An outdoor grease pump has its motor in an aluminium box, closed by a cover. We need the seal between them.

- Box and cover meet on equal rims, 3 mm wide. The outer edge is an L with corners (mm) at (0, 0), (71, 0), (71, 34), (166.5, 34), (166.5, 99.5) and (0, 99.5).
- Every corner except (71, 34) has an M4 screw, 6 mm in from both edges. The rim passes inside each screw: it is notched 11 mm square, and the notch's inner corner has a 5 mm radius about the screw.
- All other corners of the rim's outer edge have 3 mm radii.
- Metal stops, 8 mm across, surround the screws and hold the rims 1.35 mm apart.
- It must keep out dust and splashes to IP54, from -25 to 70 °C, and withstand grease.
- It must stay on the cover whenever the box is opened.
- 2,000 a year.

The rims stand a fixed 1.35 mm apart, so the seal has to fill that gap with little force: along the longest side the screws are 154.5 mm apart, and a hard gasket could bow the cover between them. I use closed-cell nitrile foam. Closed cells do not soak up water, and nitrile withstands grease.

The foam is 2 mm thick, so the stops squeeze it by (2 - 1.35) / 2 = 32.5%.

It is one closed band that follows the rim's outer edge. It passes inside the screws, so it needs no screw holes, and it clears the 8 mm stops by 1 mm. The band is 3.5 mm wide on a 3 mm rim. Where it is stuck on up to 0.5 mm too far out, it still covers the full rim.

A flat shape like this is cut in one stroke with a steel-rule die, which is a cheap tool. An adhesive face holds the gasket to the cover.

The model, in build123d:

```python
"""Cover gasket.

The brief's corner (0, 0) lies at x = -35.5, y = -38.5. The face at z = 0 is the adhesive one, on the cover.
"""

from build123d import *

BOX_X = 35.5
ARM_X = 131
HEAD_Y = -38.5
STEP_Y = -4.5
BACK_Y = 61
CORNER_R = 6
NOTCH = 11
BOX_GASKET_T = 2
BOX_GASKET_W = 3.5
BOX_CORNERS = [(-BOX_X, HEAD_Y, 1, 1), (BOX_X, HEAD_Y, -1, 1), (ARM_X, STEP_Y, -1, 1),
               (ARM_X, BACK_Y, -1, -1), (-BOX_X, BACK_Y, 1, -1)]  # x, y and the way inward


def box_outline(inset=0, notched=True):
    """The L of box and cover as (x, y, radius), with a notch for each screw."""
    corners = []
    for x, y, u, v in BOX_CORNERS:
        x, y, r = x + u * inset, y + v * inset, 2 if inset else 3
        notch = [(x, y + v * NOTCH, r), (x + u * NOTCH, y + v * NOTCH, NOTCH - CORNER_R + inset), (x + u * NOTCH, y, r)]
        corners.append(notch[::u * v] if notched else [(x, y, CORNER_R)])
    corners.insert(2, [(BOX_X - inset, STEP_Y + inset, 3 + inset)])
    return sum(corners, [])


def box_plan(inset=0, notched=True):
    outline = box_outline(inset, notched)
    with BuildSketch() as plan:
        Polygon(*[(x, y) for x, y, _ in outline], align=None)
        for x, y, r in outline:
            fillet(plan.vertices().sort_by_distance((x, y))[0], r)
    return plan.face()


with BuildPart() as gasket:
    with BuildSketch():
        add(box_plan())
        add(box_plan(BOX_GASKET_W), mode=Mode.SUBTRACT)
    extrude(amount=BOX_GASKET_T)

result = gasket.part
```
